Design the socket that carries a toy robot's foot at the side of its carton body. The datum is the centre of the foot's ball, 12.5 mm out from the carton's face. The ball is 11.5 mm in diameter, of polypropylene, on a 5 mm neck. The neck hangs straight down in normal use and must also be able to swing up to point straight outward. The foot's clip begins 7.6 mm from the ball's centre.

A soft strap, 2.3 mm thick and up to 5.6 mm at its hole, both from the floor of its pocket outward, holds your part on the carton. Inside it has a pocket 66 mm long (level), 20 mm high and 1.7 mm deep, corners R4, and at its centre an oval hole, 16 mm level by 14 mm high. The part goes through that hole from inside, by hand. The carton side is 70 mm wide, of 0.5 mm board, and stiff only at its corners.

The joint holds 13 N mm, slips by 60 N mm, and lets the ball pull out unharmed. Volume: 40,000 a year.

The ball has to be gripped for years by spring alone, so the part is moulded in acetal, which relaxes less than polypropylene. The seat is 11.1 mm, 0.4 mm under the ball, and its lips close to about 10.6 mm just past the centre, so the ball snaps in and pulls out.

A 7.6 mm slot, upright, splits the 16 mm bell into two jaws and lets the neck hang down. To soften them, there is a bore 9 mm in diameter behind the seat, and a 1.2 mm slit runs down to a relief 8 mm long. That length of plate then acts as the jaws' spring. I expect 33 to 43 N mm of slip at the drawn sizes and 25 to 60 N mm across the mouldings' scatter, which reaches the limit, to be tested.

The plate fills the strap's pocket, 66 x 20 x 1.7 mm, so its ends bear on the carton's corners and not on the weak panel. An oval collar, 0.2 mm larger all round than the strap's hole, stops it from turning. The mould's two cheeks draw off along the slot and so form it; the seat strips off its pin.

CAD program (FreeCAD, mm):

```python
"""Hip joint. The ball's centre is the origin, +Z points out from the carton, and Y is upright: the slot runs along it, across the strap."""

import FreeCAD as App
import Part
from FreeCAD import Vector
from math import acos, asin, cos, degrees, radians, sin, sqrt, tan

CARTON_W = 95
BALL_D = 11.5
SEAT_D = 11.35  # only a default: this part's seat is PLATE_SEAT
LIP, LIP_TIGHT = 1.2, 0.25  # how far the lips lie past the ball's centre, and a default that PLATE_SEAT replaces
BELL_D, SEAT_PITCH, MOUTH_OUT = 16, 12, 1.9
WAIST_BLEND, SLOT_W = 3, 7.6
BORE_D, LEAD_IN = 9, 0.3  # behind the seat, and at its mouth
SLIT_W = 1.2  # the slot runs on as a slit, so that jaws of acetal can spring
RELIEF_W = 8  # on a plate, the slit ends in a relief inside the strap: this length of plate is the jaws' spring
PLATE_SEAT = (11.1, 0.6)  # the seat's diameter, and how much narrower the lips are than the ball is at LIP past its centre; it slips at 0.025 to 0.06 N m across the mouldings' scatter
PLATE_L, PLATE_W, PLATE_T, PLATE_R = 66, 20, 1.7, 4  # it lies under the strap and reaches the carton's stiff corners
DRAFT, EDGE_R = 0.6, 0.4
STEP = 0.1  # where a rib or a core runs out into a drafted wall
STRAP_T = 2.3
STRAP_GRIP = 1  # short all round the carton: 2 % of stretch, about 6 N of tension
BUTTON_L = 16
BUTTON_H = 14
BUTTON_GRIP = 0.2
BALL_X = 60
PLATE_Z = CARTON_W / 2 + PLATE_T - BALL_X  # from a socket's ball to the face of its plate


def polar(r, angle, origin=(0, 0)):
    return origin[0] + r * cos(radians(angle)), origin[1] + r * sin(radians(angle))


def arc(*points):
    """Arc through three points (y, z) of the YZ plane."""
    return Part.Arc(*[Vector(0, y, z) for y, z in points]).toShape()


def polyline(*points):
    """Lines through points (y, z) of the YZ plane."""
    return Part.makePolygon([Vector(0, y, z) for y, z in points])


def joint_outline():
    """Half section of a bell down to its waist, the ball's centre at the origin."""
    r = BELL_D / 2
    low = -degrees(asin(SEAT_PITCH / 2 / (r + WAIST_BLEND)))
    high = degrees(asin((MOUTH_OUT - LEAD_IN) / (r - LEAD_IN)))
    blend = polar(r + WAIST_BLEND, low)
    lead = polar(r - LEAD_IN, high)
    waist = (blend[0] - WAIST_BLEND, -SEAT_PITCH / 2)
    rim = (lead[0], MOUTH_OUT)
    return Part.Face(Part.Wire([
        arc(waist, polar(WAIST_BLEND, 180 + low / 2, blend), polar(r, low)),
        arc(polar(r, low), (r, 0), polar(r, high)),
        arc(polar(r, high), polar(LEAD_IN, (high + 90) / 2, lead), rim),
        polyline(rim, (0, MOUTH_OUT), (0, -SEAT_PITCH / 2), waist),
    ]))


def seat_outline(floor, seat_d=SEAT_D, lip_tight=LIP_TIGHT):
    """Half section of one seat with its lip, lead-in and bore, the ball's centre at the origin."""
    r, mouth, back = seat_d / 2, sqrt(BALL_D ** 2 / 4 - LIP ** 2) - lip_tight / 2, -sqrt(seat_d ** 2 - BORE_D ** 2) / 2
    middle = polar(r, -degrees(acos(BORE_D / seat_d)) / 2)
    return Part.Face(Part.Wire([
        arc((BORE_D / 2, back), middle, (r, 0)),
        polyline((r, 0), (mouth, LIP), (mouth + LEAD_IN, MOUTH_OUT), (0, MOUTH_OUT), (0, floor),
                 (BORE_D / 2 - (back - floor) * tan(radians(DRAFT)), floor), (BORE_D / 2, back)),
    ]))


def slit_section(y):
    """The slit's outline at y, wider toward its ends by the draft."""
    grow = abs(y) * tan(radians(DRAFT))
    x = SLIT_W / 2 + grow
    middle = PLATE_Z + STEP + SLIT_W / 2
    bottom, top = middle - grow, middle - PLATE_Z + grow
    return Part.makePolygon([Vector(-x, y, bottom), Vector(x, y, bottom), Vector(x, y, top),
                             Vector(-x, y, top), Vector(-x, y, bottom)])


def relief_section(y):
    """The relief's outline at y, wider toward its ends by the draft."""
    r = SLIT_W / 2 + abs(y) * tan(radians(DRAFT))
    x = (RELIEF_W - SLIT_W) / 2
    z = PLATE_Z + STEP + SLIT_W / 2
    return Part.Wire([
        Part.LineSegment(Vector(-x, y, z - r), Vector(x, y, z - r)).toShape(),
        Part.Arc(Vector(x, y, z - r), Vector(x + r, y, z), Vector(x, y, z + r)).toShape(),
        Part.LineSegment(Vector(x, y, z + r), Vector(-x, y, z + r)).toShape(),
        Part.Arc(Vector(-x, y, z + r), Vector(-x - r, y, z), Vector(-x, y, z - r)).toShape(),
    ])


origin, axis = Vector(0, 0, 0), Vector(0, 0, 1)

# Plate, drafted toward both ends of the slot
plate = Part.makeBox(PLATE_L, PLATE_W, PLATE_T, Vector(-PLATE_L / 2, -PLATE_W / 2, PLATE_Z - PLATE_T))
plate = plate.makeFillet(PLATE_R, [e for e in plate.Edges if e.BoundBox.ZLength > PLATE_T / 2])
fall = PLATE_L * tan(radians(DRAFT))
roof = Part.Face(polyline((0, PLATE_Z), (PLATE_L, PLATE_Z - fall), (PLATE_L, PLATE_Z - 2 * PLATE_T),
                          (-PLATE_L, PLATE_Z - 2 * PLATE_T), (-PLATE_L, PLATE_Z - fall), (0, PLATE_Z)))
roof.translate(Vector(-PLATE_L, 0, 0))
plate = plate.common(roof.extrude(Vector(2 * PLATE_L, 0, 0)))
plate = plate.makeFillet(EDGE_R, [e for e in plate.Edges
                                  if e.BoundBox.ZMin > PLATE_Z - PLATE_T / 2 and e.CenterOfMass.z < PLATE_Z - 1e-3])

# An oval collar keys it in the strap's hole, and runs into the bell's waist
collar_h = EDGE_R + STRAP_T - STRAP_GRIP
oval = Part.Wire(Part.Ellipse(origin, BUTTON_L / 2 + BUTTON_GRIP, BUTTON_H / 2 + BUTTON_GRIP).toShape())
oval.translate(Vector(0, 0, PLATE_Z - EDGE_R))
collar = Part.Face(oval).extrude(Vector(0, 0, collar_h))
waist_r = sqrt((BELL_D / 2 + WAIST_BLEND) ** 2 - SEAT_PITCH ** 2 / 4) - WAIST_BLEND
waist = Part.Wire(Part.Circle(Vector(0, 0, -SEAT_PITCH / 2), axis, waist_r).toShape())
neck = Part.makeLoft([oval.translated(Vector(0, 0, collar_h)), waist], True, True)
bell = joint_outline().revolve(origin, axis, 360)
joint = plate.fuse(collar).fuse(neck).fuse(bell)

joint = joint.cut(seat_outline(PLATE_Z, *PLATE_SEAT).revolve(origin, axis, 360))

r = SLOT_W / 2
slot = Part.Face(Part.Wire([
    Part.Arc(Vector(-r, -BELL_D, 0), Vector(0, -BELL_D, -r), Vector(r, -BELL_D, 0)).toShape(),
    Part.makePolygon([Vector(r, -BELL_D, 0), Vector(r, -BELL_D, SEAT_PITCH),
                      Vector(-r, -BELL_D, SEAT_PITCH), Vector(-r, -BELL_D, 0)]),
]))
joint = joint.cut(slot.extrude(Vector(0, 2 * BELL_D, 0)))

for end in (-BELL_D, BELL_D):
    for section in (relief_section, slit_section):
        joint = joint.cut(Part.makeLoft([section(0), section(end)], True, True))

result = joint
Part.show(result)
```
